- Presses a piezo beam onto a rotor ring, holds it in place and carries off its heat.
- Datum: rotor axis at the height of the beam's tip. x points to the beam, y to the mounting face, z up; mm.
- Beam: back at x 3.5, 0.8 wide, 4.5 high, centred on z 0. It may be held only at its nodes, z ±1.25. Its electrical lead, a flat ribbon soldered to its side at y −0.4, carries off some of the heat.
- Chassis: mounting face at y 4.2, with M1 threads at x 0, z −1.4 and 0.5; a deck at z −2.5. A face at x 3.35 lies behind the spring. The corner between them is scooped out from (1.2, 4.2) to (3.35, 3.2).
- A clamping plate ends at x 1.0.
- Cover: bore radius 5.25.
- Push: 0.3 to 0.4 N. Drive: 0.016 N along y.
- Heat: 0.3 W, with the beam at most 45 K above the chassis.
- 2,000 a year.

The part must be soft toward the ring, stiff along y, and a good heat path. An L of phosphor bronze strip, 0.1 mm thick, does all three; stainless would conduct too little. It is laser-cut from spring-hard strip and formed over a mandrel.

It is bent 7.5° further than it sits: 0.49 mm × 0.72 N/mm = 0.35 N. At the root, 0.35 × 4.25 / (4.5 × 0.1² / 6) = 198 MPa.

- The strip keeps the beam's full 4.5 mm height for heat. Only the end is cut into two fingers, 0.8 mm wide and 1.1 mm long, at the nodes.
- The inner bend radius of 1.3 mm passes the chassis's corner and stays inside the cover.
- A foot stands on the deck and sets height and tilt.
- The screw slots, 1.3 × 1.1 mm, are upright, so the screws do not fight the foot. Across, they fix the reach within 0.05 mm.

The part in FreeCAD (millimetres):

```python
"""Preload spring. An L of strip round the chassis's corner; x points to the piezo beam, whose nodes its two fingers press.
Drawn as it sits, with its bend at 90 degrees; it is formed to 97.5, which gives the push.

It is also the beam's way to shed heat: broad bronze on short fingers, close over the chassis's face. With the air and the
beam's electrical lead that is about 145 K/W, so the full 0.3 W sets the beam 44 K over the chassis."""

import math

import FreeCAD as App
import Part
from FreeCAD import Vector

SEAM_GAP = 0.1  # between the base and the chassis
CLEAR_D = 1.1
BASE_HEAD_H = 0.7
BASE_H = 4.8
SPIGOT_H = 0.5
BAND_H = 0.6
DECK_H = 2 * SPIGOT_H + BAND_H
ROOM_H = 5.2
SPRING_FLAT = 4.2
SPRING_SCREW_HEIGHTS = (2.7, 4.6)
TUBE_FLANGE_H = 0.3
RING_D = 5.0
RING_H = 1.2
CUP_H = 1.8
NOSE_H = 0.2
HUB_H = CUP_H + RING_H + NOSE_H
BEAM_L = 4.5
BEAM_T = 0.7
TIP_H = 0.3
BEAM_BACK = RING_D / 2 + TIP_H + BEAM_T
NODE_PITCH = 2.5
SPRING_T, SPRING_BEND_R = 0.1, 1.3
FINGER_W, FINGER_L, FINGER_END = 0.8, 1.1, 0.25
SPRING_TAIL, SPRING_CORNER_R = 1.4, 0.2
SPRING_SLOT_L = CLEAR_D + 0.2  # upright: the spring's foot on the deck sets height and tilt, the screws its reach
BASE_Z = BASE_HEAD_H
CHASSIS_Z = BASE_Z + BASE_H + SEAM_GAP - SPIGOT_H
TUBE_Z = CHASSIS_Z + ROOM_H - TUBE_FLANGE_H
HUB_Z = TUBE_Z - HUB_H
MOTOR_Z = HUB_Z + CUP_H + RING_H / 2
SPRING_HOLES = [CHASSIS_Z + h - MOTOR_Z for h in SPRING_SCREW_HEIGHTS]
SPRING_FOOT = CHASSIS_Z + DECK_H - MOTOR_Z


def screw_slot(z):
    """An upright slot through the spring's tab, centred at height z."""
    r = CLEAR_D / 2
    low, high = z - SPRING_SLOT_L / 2 + r, z + SPRING_SLOT_L / 2 - r
    y = SPRING_FLAT
    a, b = Vector(r, y, low), Vector(r, y, high)
    c, d = Vector(-r, y, high), Vector(-r, y, low)
    wire = Part.Wire([
        Part.LineSegment(a, b).toShape(),
        Part.Arc(b, Vector(0, y, high + r), c).toShape(),
        Part.LineSegment(c, d).toShape(),
        Part.Arc(d, Vector(0, y, low - r), a).toShape(),
    ])
    return Part.Face(wire).extrude(Vector(0, SPRING_T, 0))


def spring_tab():
    """The screwed end of the spring, with the foot that stands on the chassis's deck."""
    tab = Part.makeBox(2 * SPRING_TAIL, SPRING_T, BEAM_L / 2 - SPRING_FOOT, Vector(-SPRING_TAIL, SPRING_FLAT, SPRING_FOOT))
    corners = [e for e in tab.Edges if abs(e.Length - SPRING_T) < 1e-6 and e.CenterOfMass.x < 0]
    tab = tab.makeFillet(SPRING_CORNER_R, corners)
    return tab.cut([screw_slot(z) for z in SPRING_HOLES])


def finger_gaps():
    """What is cut from the spring's tip, between and beside the fingers."""
    gaps = []
    height = NODE_PITCH - FINGER_W
    for z in (-NODE_PITCH, 0, NODE_PITCH):
        gap = Part.makeBox(SPRING_T, 2 * FINGER_L, height, Vector(BEAM_BACK, -FINGER_END - FINGER_L, z - height / 2))
        corners = [e for e in gap.Edges if abs(e.Length - SPRING_T) < 1e-6]
        gaps.append(gap.makeFillet(SPRING_CORNER_R, corners))
    return gaps


def bent_strip():
    """The strip round the corner, from the fingers' ends to the tab."""
    z = -BEAM_L / 2
    inner_r, outer_r = SPRING_BEND_R, SPRING_BEND_R + SPRING_T
    cx, cy = BEAM_BACK - SPRING_BEND_R, SPRING_FLAT - SPRING_BEND_R
    k = math.sqrt(0.5)

    inner_tip = Vector(BEAM_BACK, -FINGER_END, z)
    outer_tip = Vector(BEAM_BACK + SPRING_T, -FINGER_END, z)
    outer_start = Vector(cx + outer_r, cy, z)
    outer_mid = Vector(cx + outer_r * k, cy + outer_r * k, z)
    outer_end = Vector(cx, cy + outer_r, z)
    outer_tail = Vector(SPRING_TAIL, SPRING_FLAT + SPRING_T, z)
    inner_tail = Vector(SPRING_TAIL, SPRING_FLAT, z)
    inner_end = Vector(cx, cy + inner_r, z)
    inner_mid = Vector(cx + inner_r * k, cy + inner_r * k, z)
    inner_start = Vector(cx + inner_r, cy, z)

    wire = Part.Wire([
        Part.LineSegment(inner_tip, outer_tip).toShape(),
        Part.LineSegment(outer_tip, outer_start).toShape(),
        Part.Arc(outer_start, outer_mid, outer_end).toShape(),
        Part.LineSegment(outer_end, outer_tail).toShape(),
        Part.LineSegment(outer_tail, inner_tail).toShape(),
        Part.LineSegment(inner_tail, inner_end).toShape(),
        Part.Arc(inner_end, inner_mid, inner_start).toShape(),
        Part.LineSegment(inner_start, inner_tip).toShape(),
    ])
    return Part.Face(wire).extrude(Vector(0, 0, BEAM_L))


spring = bent_strip().fuse(spring_tab()).removeSplitter()
spring = spring.cut(finger_gaps()).removeSplitter()

result = spring
Part.show(result)
```
